- Covers two infrared depth cameras in the front of a serving robot, and hides them from guests.
- Datum: middle of the opening's lower edge, on the wall's outer face.
- Opening: 136 mm wide, 131 high, corner radius 8, in a 3 mm wall that curves across its width with a radius of 1,000 mm. The outside must be flush.
- Cameras: one lens 30 mm up and 27 mm behind the face, looking 20 degrees up; the other 74 mm up and 18 mm behind, looking 40 degrees down. Lenses spread 32 mm to each side.
- Room: the nearest camera corner is 10 mm behind the face.
- Wiped daily, knocked by chairs; nothing may show outside that holds it.
- 2,000 a year.

The pane must pass infrared, look black and survive knocks. Polycarbonate with a dye that is clear to infrared does all three. It is injection moulded in a polished tool, so both faces come out clear and curved like the wall.

The pane is 2.5 mm thick and fills the opening with 0.3 to 0.4 mm to spare all round. A rim leads back from its edge to a 2 mm flange, which overlaps the inside of the wall by 4.9 mm on every side and is bonded there. So no screw or clip shows, and a knock from outside is taken by the pane and the bond. The window reaches 5 mm behind the wall's face, or 7.7 mm from front to back with its curve, and stays clear of the cameras. The mould is fed at the hidden flange, which keeps the gate mark out of their view.

With straight sides the part would drag in the tool, so the sides of the pane, rim and flange have 1 degree of draft, which takes up to 0.1 mm. With sharp inner corners it could crack at the rim when knocked, so they have a radius: 1 mm behind the pane, and 0.3 mm where the rim meets the front of the flange, which is all that the gap leaves room for.

The part in build123d (millimetres):

```python
"""Sensor window, in the robot's frame: the brief's datum lies at (-243, 0, 300), -x points out of the robot's front and z points up."""

import functools
import math
from build123d import *

BASE_PLAN = (243, 222, 132, 1800, 1000)
WALL = 3  # the wall round the opening
THIN = 2.5  # the pane
DRAFT = 0.6
FAR = 300  # beyond the skin on every side
WINDOW_Y, WINDOW_LOW, WINDOW_TOP, WINDOW_R = 68, 300, 431, 8


def slope(degrees):
    return math.tan(math.radians(degrees))


def corner_centre(plan):
    """The centre of the corner arc that is tangent to the side arc and the end arc."""
    a, b, r, side_r, end_r = plan
    side, end = Vector(0, b - side_r), Vector(a - end_r, 0)
    way, apart = (end - side).normalized(), (end - side).length
    along = ((side_r - r) ** 2 - (end_r - r) ** 2 + apart ** 2) / (2 * apart)
    return side + way * along + Vector(way.Y, -way.X) * math.sqrt((side_r - r) ** 2 - along ** 2)


def plan_face(plan, inset=0):
    """A plan of eight tangent arcs, drawn in by inset."""
    centre = corner_centre(plan)
    a, b, r, side_r, end_r = (size - inset for size in plan)
    p = centre + (centre - Vector(0, b - side_r)).normalized() * r
    q = centre + (centre - Vector(a - end_r, 0)).normalized() * r
    points = [(q.X, -q.Y), (q.X, q.Y), (p.X, p.Y), (-p.X, p.Y), (-q.X, q.Y), (-q.X, -q.Y), (-p.X, -p.Y), (p.X, -p.Y)]
    with BuildSketch() as face:
        with BuildLine():
            for start, end, radius in zip(points, points[1:] + points[:1], (end_r, r, side_r, r) * 2):
                RadiusArc(start, end, -radius)
        make_face()
    return face.sketch


def outline(corners, inset=0):
    """A polygon of (p, q, radius) corners, drawn in by inset."""
    points = [Vector(p, q) for p, q, _ in corners]
    turn = math.copysign(1, sum(a.cross(b).Z for a, b in zip(points, points[1:] + points[:1])))
    moved, radii = [], []
    for k, (_, _, radius) in enumerate(corners):
        ways = [(b - a).normalized() for a, b in ((points[k - 1], points[k]), (points[k], points[(k + 1) % len(points)]))]
        first, second = (Vector(-way.Y, way.X) * turn for way in ways)
        moved.append(points[k] + (first + second) * inset / (1 + first.dot(second)))
        radii.append(radius and radius - math.copysign(1, ways[0].cross(ways[1]).Z * turn) * inset)
    with BuildSketch() as face:
        Polygon(*(moved if turn > 0 else moved[::-1]), align=None)
        for point, radius in zip(moved, radii):
            if radius:
                fillet(face.vertices().sort_by_distance(point)[0], radius)
    return face.sketch


def rectangle(width, height, radius, at=(0, 0)):
    return [(at[0] + p * width / 2, at[1] + q * height / 2, radius) for p, q in ((-1, -1), (1, -1), (1, 1), (-1, 1))]


def drafted(shape, start, end, draft=0, inset=0, plane=Plane.XY):
    """A plan or a list of corners, drawn from start to end along the plane's normal and narrowing by the draft on the way."""
    face = plan_face if isinstance(shape, tuple) else outline
    with BuildPart() as body:
        if draft:
            ends = (start, inset), (end, inset + abs(end - start) * slope(draft))
            loft([plane.offset(at) * face(shape, by) for at, by in ends], ruled=True)
        else:
            extrude(plane.offset(start) * face(shape, inset), end - start, dir=plane.z_dir)
    return body.part


@functools.cache
def base_skin(inset=0):
    """The base's wall, drawn in by inset."""
    # At the middle of the robot's left and right sides, far from the window, the arc gives way to two tangents
    side_r, turn = BASE_PLAN[3] - inset, math.radians(DRAFT)
    centre = BASE_PLAN[1] - BASE_PLAN[3]
    x, y, apex = side_r * math.sin(turn), centre + side_r * math.cos(turn), centre + side_r / math.cos(turn)
    with BuildSketch() as plan:
        add(plan_face(BASE_PLAN, inset))
        Rectangle(2 * x, 2 * FAR, mode=Mode.SUBTRACT)
        Polygon((x, -y), (x, y), (0, apex), (-x, y), (-x, -y), (0, -apex), align=None)
    with BuildPart() as skin:
        extrude(Pos(0, 0, -FAR / 3) * plan.sketch, 2 * FAR + FAR / 3)
    return skin.part


def moulding(form, room):
    """A moulded piece is its outer form less the room that the core leaves."""
    with BuildPart() as piece:
        add(form)
        add(room, mode=Mode.SUBTRACT)
    return piece.part


WINDOW = rectangle(2 * WINDOW_Y, WINDOW_TOP - WINDOW_LOW, WINDOW_R, (0, (WINDOW_TOP + WINDOW_LOW) / 2))


@functools.cache
def sensor_window_bodies():
    """A pane flush with the wall, on a thinner flange that is bonded behind the wall."""
    with BuildPart() as form:
        # All sides narrow toward the face by 1 degree; the pane's start inside the flange, where the gap is 0.3
        add(drafted(WINDOW, -237, -FAR, 1, 0.3, Plane.YZ))
        add(base_skin(), mode=Mode.INTERSECT)
        with BuildPart():
            add(drafted(WINDOW, -235, -FAR, 1, -5, Plane.YZ))
            add(base_skin(WALL), mode=Mode.INTERSECT)
        flange_front = [face for face in form.faces() if face.inner_wires()][0]
        fillet(flange_front.inner_wires()[0].edges(), 0.3)  # stays within the gap
    with BuildPart() as room:
        add(drafted(WINDOW, -235, -FAR, 1, 2.3, Plane.YZ))
        add(base_skin(THIN), mode=Mode.INTERSECT)
        fillet(room.faces().sort_by(Axis.X)[0].edges(), 1)  # the corner behind the pane
        add(base_skin(WALL + 2))
    return form.part, room.part


result = moulding(*sensor_window_bodies())
```
